The signal sockets of an RF generator need one carrier behind its rear panel, 300 a year, that takes the force of plugging and earths the cable screens, so that the board they are soldered to doesn't take the push. Seen from behind, in x/z mm from the middle of the front panel's lower edge, M3 screws clamp it at -73.5/134, -73.5/63.5, 13/63.5, 43.5/131, 43.5/101 and 49/78; it takes BNC sockets with 9.53 mm threads at -66/101.5 and -66/121.5, 36-way sockets (body 10.5 x 49, screws 59.7 apart) at -49.5/99 and -23.5/99, and 25-way sockets (10.5 x 39, 47 apart) at 2.5/87.5 and 23.5/87.5. It must clear a 17.3 mm nut at -66/81.5, a 16 mm grommet at 13.5/126, a 14 mm grommet at 49/57.5, and an air duct from x 56.

Six sockets share one flat plate, so their flanges push on steel and not on solder joints. It is 1.5 mm DC01, turret punched. The zinc has a black conductive passivation, because the screens are earthed through the faces that touch.

The cut-outs are 11 x 50 mm for the 36-way sockets and 11 x 40 mm for the 25-way ones, 0.25 mm clear at each long side. At least 10 mm of steel stays between these four. The BNC holes are 9.7 mm.

Two 18 mm holes clear the interlock's nut and the larger grommet, which both sit directly on the rear panel.

The outline is 133 x 81.5 mm. It ends at x 54, 2 mm short of the duct, and its lower right corner is stepped in by 18 x 12 mm to pass the small grommet.

The model, in CadQuery:

```python
"""Socket plate."""

import cadquery as cq

SHEET = 1.5
CLEAR = {2.5: 2.9, 3: 3.4, 4: 4.5, 5: 5.5}
BNCS = [(-66, 121.5), (-66, 101.5)]
INTERLOCK_AT = (-66, 81.5)
RIBBONS = [(-49.5, 99), (-23.5, 99)]
RIBBON_SCREWS = [(0, -29.85), (0, 29.85)]
DSUBS = [(2.5, 87.5), (23.5, 87.5)]
DSUB_SCREWS = [(0, -23.5), (0, 23.5)]  # 25-way D connector, IEC 60807-3
RIBBON_CUTOUT, DSUB_CUTOUT = (11, 50), (11, 40)  # in the socket plate
PLUG_AT = (13.5, 126)
SPACERS = [(-73.5, 134), (-73.5, 63.5), (13, 63.5), (43.5, 131), (43.5, 101), (49, 78)]
CONTROL_CORNERS = [(36, 58), (36, 70), (54, 70), (54, 139.5)]
PLATE_END = -79


def around(centre, points):
    return [(centre[0] + u, centre[1] + v) for u, v in points]


RIBBON_HOLES = [p for at in RIBBONS for p in around(at, RIBBON_SCREWS)]
DSUB_HOLES = [p for at in DSUBS for p in around(at, DSUB_SCREWS)]


def control_outline(end):
    return [(end, CONTROL_CORNERS[0][1]), *CONTROL_CORNERS, (end, CONTROL_CORNERS[-1][1])]


plate = (
    cq.Workplane("XY")
    .polyline(control_outline(PLATE_END))
    .close()
    .extrude(SHEET)
    .pushPoints(RIBBONS)
    .rect(*RIBBON_CUTOUT)
    .cutBlind(SHEET)
    .pushPoints(DSUBS)
    .rect(*DSUB_CUTOUT)
    .cutBlind(SHEET)
    .pushPoints(SPACERS + RIBBON_HOLES + DSUB_HOLES)
    .circle(CLEAR[3] / 2)
    .cutBlind(SHEET)
    .pushPoints(BNCS)
    .circle(9.7 / 2)
    .cutBlind(SHEET)
    .pushPoints([INTERLOCK_AT, PLUG_AT])
    .circle(18 / 2)
    .cutBlind(SHEET)
)

result = plate
```
